This is the body that takes every other piece of a three-way wire connector. Datum: x from the middle, y back from the entry face, z up from the underside; pairs are (y, z), in mm.

- Wires: x = 0 and ±4.8, z = 5.3; 2.3 bare, 3.7 insulated, stripped 11, stopped at y = 13.8.
- Springs, 4.65 wide, one under each wire: the front bend has radius 1.5 about (4.45, 2.62) and can push forward with 50 N.
- Levers, 4.6 wide with a 3.0 fork: 1.2 axles at (7.7, 7.65), put in from behind. They stop at z = 9.0 closed, ahead of the axle, and z = 10.0 open, behind it, with 85 N.
- Busbar, 14.6 wide, from y = 11.6; side lugs 0.35 proud, z = 4.9 to 6.1.
- Cover, 16.9 × 10 high, welded on by ultrasound: meets you at y = 9.8, and at 11.6 along the floor. Its fingers shut the axles' seats from behind.

Fitters must see the wire. 450 V, 85 °C, 850 °C glow wire. 5 million a year.

The wire must be visible and the body must resist a glow wire, so I use clear flame-retardant polycarbonate, injection moulded along the wires with 0.5° of draft.

Each entry narrows from a 3.8 mm bore to a 2.5 mm throat, which passes the bare wire and stops any insulation thicker than that. The mouth is 6.6 mm high, which cores out the solid plastic below the bore. Behind the throat, walls between the wires guide the bare ends.

The spring's bend lies in a pocket with a 1.6 mm corner radius, so a hard pull ends on the pocket's front wall.

A 2.8 mm rib over each wire fits the 3.0 mm fork. It carries the axle's seat, open to the back, and both stops. Ahead of the axle its top is an arc, so the lever can swing round it. A groove 1.1 mm wide thins the rib and needs a slide upward.

The side walls, just over 1 mm thick, run on as ears into the cover and hold the seats for the lugs.

The part in FreeCAD (millimetres):

```python
"""Housing."""

import math
import FreeCAD as App
import Part
from FreeCAD import Vector

DRAFT, FIT, BLEND_R = 0.5, 0.05, 0.25
PLAY, GAP = 0.2, 0.1  # round what moves, and round what is only put in
SLOPE = math.tan(math.radians(DRAFT))
DEPTH, PITCH = 15.5, 4.8
WIDTH = 16.9
WALL = 1.05
FLOOR = 1.1
HEIGHT, DECK_Z = 10.0, 7.95
FRONT_H, SIDE_H = 9.6, 9.8
EDGE_R = 0.5
NOSE_R = 2.2
EAR_R = 0.6
ROOM_W, ROOM_Y = 3 * PITCH + PLAY, 3.8
SEAM_Y, FLOOR_END, EAR_Y, BACK_Y = 9.8, 11.6, 12.8, DEPTH - WALL
EAR = ((FLOOR_END, FLOOR), (EAR_Y, 1.9), (EAR_Y, 8.15), (SEAM_Y, 8.9))  # its top slopes so that it welds
POCKET_Y, POCKET_Z, POCKET_R = 2.6, 4.4, 1.6  # for the springs' bows, which bear on it when a wire is pulled hard
GUIDE = ((ROOM_Y, 6.5), (5.3, 6.4), (6.9, 5.4), (6.9, 4.9), (4.3, POCKET_Z))
PORTS = (-PITCH, 0, PITCH)
WIRE_Z, THROAT_Y, THROAT_W = 5.3, 3.0, 2.5
WIRE_PATH = (  # y, width, floor and roof from the wire's axis, lower and upper bevel
    (0, 4.4, -4.6, 2.0, 0.8, 1.2),
    (0.5, 3.85, -4.15, 1.92, 0.6, 1.1),  # walls thicken behind the mouth
    (1.2, 3.82, -4.1, 1.91, 0.6, 1.1),
    (1.6, 3.81, -2.3, 1.91, 0.6, 1.1),
    (2.1, 3.8, -1.9, 1.9, 0.6, 1.1),
    (THROAT_Y, THROAT_W, -1.25, 1.25, 0.6, 0.75),
    (SEAM_Y, THROAT_W + 0.12, -1.6, 1.31, 0.6, 0.75))
PIVOT_Y, PIVOT_Z = 7.7, 7.65
RIB_W, GROOVE_W = 2.8, 1.1
GROOVE_DEPTH, GROOVE_Y = 0.45, (2.9, 8.7)
BLOCK_Y, BLOCK_Z = 2.05, 9.0
RECESS_W, RECESS_Z, RECESS_DEPTH = 1.7, 8.55, 0.3
RIB_Z, JAW_Y, JAW_Z = 6.0, 7.8, 8.7  # the jaws under and over the axle
AXLE_D = 1.2
SEAT_R = (AXLE_D + PLAY) / 2
SEAT_Y, SEAT_Z = PIVOT_Y + 0.05, PIVOT_Z - 0.08  # the spring pushes the axle forward and up in its seat
BAR_W = ROOM_W
BRIDGE_Y = FLOOR_END
LUG_W, LUG_Z = 0.35, (4.9, 6.1)  # on the outer posts; they take a wire's pull into the housing's ears


def side_view(corners, middle=None):
    """An outline seen from the side, extruded by 2 * WIDTH; a line closes it, or an arc through a middle point."""
    points = [Vector(-WIDTH, y, z) for y, z in corners]
    if middle:
        closing = Part.Arc(points[-1], Vector(-WIDTH, *middle), points[0])
    else:
        closing = Part.LineSegment(points[-1], points[0])
    outline = Part.Wire(Part.makePolygon(points).Edges + [closing.toShape()])
    return Part.Face(outline).extrude(Vector(2 * WIDTH, 0, 0))


def edges_across(shape):
    """The edges that run from side to side."""
    return [e for e in shape.Edges if abs(e.CenterOfMass.x) < FIT]


def both_sides(*half):
    """The corners of a symmetric outline, from those of its right half."""
    return *half, *((-u, v) for u, v in reversed(half))


def rounded(corners, radius):
    """A closed outline with rounded corners."""
    arcs = []
    for i, corner in enumerate(corners):
        before = (corners[i - 1] - corner).normalize()
        after = (corners[(i + 1) % len(corners)] - corner).normalize()
        half = before.getAngle(after) / 2
        reach = radius / math.tan(half)
        middle = corner + (before + after).normalize() * (radius / math.sin(half) - radius)
        arcs.append((corner + before * reach, middle, corner + after * reach))
    edges = []
    for arc, following in zip(arcs, arcs[1:] + arcs[:1]):
        edges.append(Part.Arc(*arc).toShape())
        edges.append(Part.LineSegment(arc[2], following[0]).toShape())
    return Part.Wire(edges)


def drafted(width, parting, slope):
    """A block that has this width at the mould's parting, and draft both ways from it."""
    corners = both_sides(*((width / 2 + abs(y - parting) * slope, y) for y in (-1, parting, DEPTH)))
    points = [Vector(x, y, -DEPTH) for x, y in corners]
    return Part.Face(Part.makePolygon(points + points[:1])).extrude(Vector(0, 0, 2 * DEPTH))


def housing_side():
    """The housing from the side; behind the seam an ear reaches into the cover."""
    side = side_view([(0, FLOOR_END * SLOPE), (FLOOR_END, 0), *EAR, (SEAM_Y, SIDE_H), (0, FRONT_H)])
    side = side.makeFillet(EAR_R, [
        e for e in edges_across(side)
        if e.CenterOfMass.y > EAR_Y - FIT or e.CenterOfMass.z > SIDE_H - FIT])
    return side.makeFillet(NOSE_R, [
        e for e in edges_across(side)
        if e.CenterOfMass.y < FIT and e.CenterOfMass.z > FRONT_H - FIT])


def room():
    """The space between the side walls: above the deck, round the guides, and down to the floor behind them."""
    hollow = side_view([
        (-1, DECK_Z - FIT), (ROOM_Y, DECK_Z), *GUIDE, (POCKET_Y, POCKET_Z - FIT),
        (POCKET_Y, FLOOR + FIT / 3), (DEPTH, FLOOR - GAP), (DEPTH, HEIGHT + 1), (-1, HEIGHT + 1)])
    hollow = hollow.makeFillet(BLEND_R, [
        e for e in edges_across(hollow)
        if 0 < e.CenterOfMass.y < PIVOT_Y and POCKET_Z - 1 < e.CenterOfMass.z < HEIGHT])
    hollow = hollow.makeFillet(POCKET_R, [
        e for e in edges_across(hollow)
        if e.CenterOfMass.y < POCKET_Y + FIT and e.CenterOfMass.z < FLOOR + FIT])
    hollow = hollow.common(drafted(ROOM_W, BLOCK_Y, SLOPE))
    return hollow.makeFillet(PLAY, [
        e for e in hollow.Edges
        if abs(e.CenterOfMass.x) > 1 and 0 < e.CenterOfMass.y < BACK_Y and e.BoundBox.ZMax < HEIGHT])


def rib_side(inset=0):
    """A rib from the side: the block, an arc about the lever's axle, and the flat top."""
    top = HEIGHT - inset
    radius = top - PIVOT_Z - FIT / 2
    middle = radius * math.sqrt(0.5)
    block = side_view([
        (BLOCK_Y, RIB_Z), (JAW_Y, RIB_Z + FIT), (JAW_Y, BLOCK_Z - inset + FIT / 2),
        (BLOCK_Y, BLOCK_Z - inset - FIT / 2)])
    bow = side_view(
        [(PIVOT_Y - radius, PIVOT_Z), (SEAM_Y, PIVOT_Z), (SEAM_Y, top), (PIVOT_Y, PIVOT_Z + radius)],
        (PIVOT_Y - middle, PIVOT_Z + middle))
    return block.fuse(bow)


def groove():
    """The groove along a rib, which ends as a pocket in its block."""
    slot = Part.makeBox(
        GROOVE_W, GROOVE_Y[1] - GROOVE_Y[0], HEIGHT, Vector(-GROOVE_W / 2, GROOVE_Y[0], PIVOT_Z))
    slot = slot.makeFillet(BLEND_R, [e for e in slot.Edges if e.BoundBox.ZLength > 1])
    return slot.cut(rib_side(GROOVE_DEPTH))


def rib():
    def blended(edge):
        """The front's sides and top, and the long edges of the rib's top."""
        c = edge.CenterOfMass
        nose = c.y < BLOCK_Y + FIT and c.z > RIB_Z + FIT
        return nose or (edge.BoundBox.ZMin > RECESS_Z and abs(c.x) > 1)

    recess = Part.makeBox(RECESS_W, RECESS_DEPTH, RECESS_Z, Vector(-RECESS_W / 2, BLOCK_Y, 0))
    seat = side_view(  # the axle's seat, open to the back
        [(SEAT_Y, SEAT_Z - SEAT_R), (SEAM_Y, SEAT_Z - SEAT_R), (SEAM_Y, JAW_Z), (SEAT_Y, SEAT_Z + SEAT_R)],
        (SEAT_Y - SEAT_R, SEAT_Z))
    body = rib_side().common(drafted(RIB_W, ROOM_Y, -SLOPE))
    body = body.makeFillet(BLEND_R, [e for e in body.Edges if blended(e)])
    return body.cut(groove()).cut(recess).cut(seat)


def wire_path():
    """Mouth, bore, funnel, throat, and the channel under the rib, all on the wire's axis."""
    sections = []
    for y, width, floor, roof, lower, upper in WIRE_PATH:
        corners = both_sides(
            (width / 2 - lower, floor), (width / 2, floor + lower),
            (width / 2, roof - upper), (width / 2 - upper, roof))
        sections.append(rounded([Vector(u, y, WIRE_Z + v) for u, v in corners], EDGE_R))
    return Part.makeLoft(sections, True, True)


def on_front(edge):
    """The housing's outer edges before the seam."""
    c = edge.CenterOfMass
    return c.y < SEAM_Y + FIT and (abs(c.x) > PITCH or c.z < FLOOR)


def on_rim(edge):
    """The edges round the room's opening, at the deck's front and along the side walls' tops."""
    c = edge.CenterOfMass
    deck = c.y < PLAY and c.z > DECK_Z - GAP
    walls = c.y < SEAM_Y + FIT and c.z > BLOCK_Z
    return abs(c.x) < ROOM_W / 2 + PLAY and (deck or walls)


housing = housing_side().common(drafted(WIDTH, FLOOR_END, -SLOPE))
housing = housing.makeFillet(EDGE_R, [e for e in housing.Edges if on_front(e)])
housing = housing.cut(room())
housing = housing.makeFillet(GAP, [e for e in housing.Edges if on_rim(e)])

one_rib, one_path = rib(), wire_path()
for x in PORTS:
    housing = housing.fuse(one_rib.translated(Vector(x, 0, 0)))
for x in PORTS:
    housing = housing.cut(one_path.translated(Vector(x, 0, 0)))

# seats for the busbar's lugs
lug_seat = []
for y in (BRIDGE_Y, DEPTH):
    growth = (y - BRIDGE_Y) * SLOPE
    side = BAR_W / 2 + LUG_W + GAP + growth
    corners = both_sides((side, LUG_Z[0] - PLAY - growth), (side, LUG_Z[1] + PLAY + growth))
    lug_seat.append(rounded([Vector(u, y, v) for u, v in corners], GAP + growth))
housing = housing.cut(Part.makeLoft(lug_seat, True, True))

result = housing
Part.show(result)
```
